- Job: the top surface of a hall shoe cabinet, for post and small things up to 10 kg.
- Datum: middle of the front edge; x sideways, y to the rear, mm.
- Sides: inner faces at x = ±520. From each stand two connector bolts with heads 34 mm out, at y = 54 and 182, and two 8 mm dowels, 20 mm out, at y = 86 and 150. All lie 7.5 below the upper face.
- Middle upright, 30 thick, below: takes connector bolts at x = -7.5, y = 54 and 182, and 8 × 30 dowels at x = 0, y = 86 and 150. The bolts need 5 mm holes for 10 mm of thread, and the dowels stand 10 mm up.
- Rear rim, front face at y = 221: 5 × 40 screws come through its 15 mm at x = ±130 and ±400, 7.5 below the upper face.
- The upper face is in full view and must be plain and white. No ready-faced board is available.
- Buyer's tools: a screwdriver.
- Needed: 10,000 a year.

The sides and the rim bound the board at 1,040 × 221 mm. In 15 mm MDF, 100 N in the middle of a 505 mm bay gives 100 × 505 / 4 / 8,290 = 1.5 MPa, so strength is no issue. The thickness is there for the fittings.

Because the upper face must stay plain, the cams that grip the side bolts sit in 15 mm bores in the underside, 34 mm from each end. At 12 mm deep they leave 3 mm under the visible face. The bolts reach them through 8 mm bores in the ends, beside dowel holes 20 deep.

Over the upright the underside has two 5 mm bolt holes and two 8 mm dowel holes, each 11 deep. The rear edge has four 3.5 mm pilots, 27 deep for 25 mm of screw. The board is routed and drilled, then painted white.

CAD program (CadQuery, mm):

```python
"""Top."""

import cadquery as cq

WIDTH, DEPTH, BOARD = 1070, 236, 15
UPRIGHT_T = 30
INNER = WIDTH / 2 - BOARD
TOP_D = DEPTH - BOARD
CAM_D, CAM_DEEP, CAM_REACH = 15, 12, 34
BOLT_PILOT, BOLT_BORE = 5, 8
UPRIGHT_BOLT_X = (BOARD - UPRIGHT_T) / 2
DOWEL_D = 8
FACE_DEEP, EDGE_DEEP = 11, 20
TOP_CAMS = (54, 182)
TOP_DOWELS = (86, 150)
SCREW_PILOT = 3.5
SCREW_DEEP = 27
RIM_SCREWS = (-400, -130, 130, 400)


def bore_ends(board, length, cams, dowels):
    """Cam, bolt and dowel holes at both ends of a level board."""
    under = cq.Workplane("XY", origin=(0, 0, -BOARD / 2))
    for end in (-1, 1):
        edge = cq.Workplane("YZ", origin=(end * length / 2, 0, 0))
        cam_points = [(end * (length / 2 - CAM_REACH), y) for y in cams]
        board = (
            board
            .cut(under.pushPoints(cam_points).circle(CAM_D / 2).extrude(CAM_DEEP))
            .cut(edge.pushPoints([(y, 0) for y in cams]).circle(BOLT_BORE / 2).extrude(-end * CAM_REACH))
            .cut(edge.pushPoints([(y, 0) for y in dowels]).circle(DOWEL_D / 2).extrude(-end * EDGE_DEEP))
        )
    return board


top = cq.Workplane("XY").box(2 * INNER, TOP_D, BOARD, centered=(True, False, True))
top = bore_ends(top, 2 * INNER, TOP_CAMS, TOP_DOWELS)

rim_screws = (
    cq.Workplane("XZ", origin=(0, TOP_D, 0))
    .pushPoints([(x, 0) for x in RIM_SCREWS])
    .circle(SCREW_PILOT / 2)
    .extrude(SCREW_DEEP)
)
upright_bolts = (
    cq.Workplane("XY", origin=(0, 0, -BOARD / 2))
    .pushPoints([(UPRIGHT_BOLT_X, y) for y in TOP_CAMS])
    .circle(BOLT_PILOT / 2)
    .extrude(FACE_DEEP)
)
upright_dowels = (
    cq.Workplane("XY", origin=(0, 0, -BOARD / 2))
    .pushPoints([(0, y) for y in TOP_DOWELS])
    .circle(DOWEL_D / 2)
    .extrude(FACE_DEEP)
)

result = top.cut(rim_screws).cut(upright_bolts).cut(upright_dowels)
```
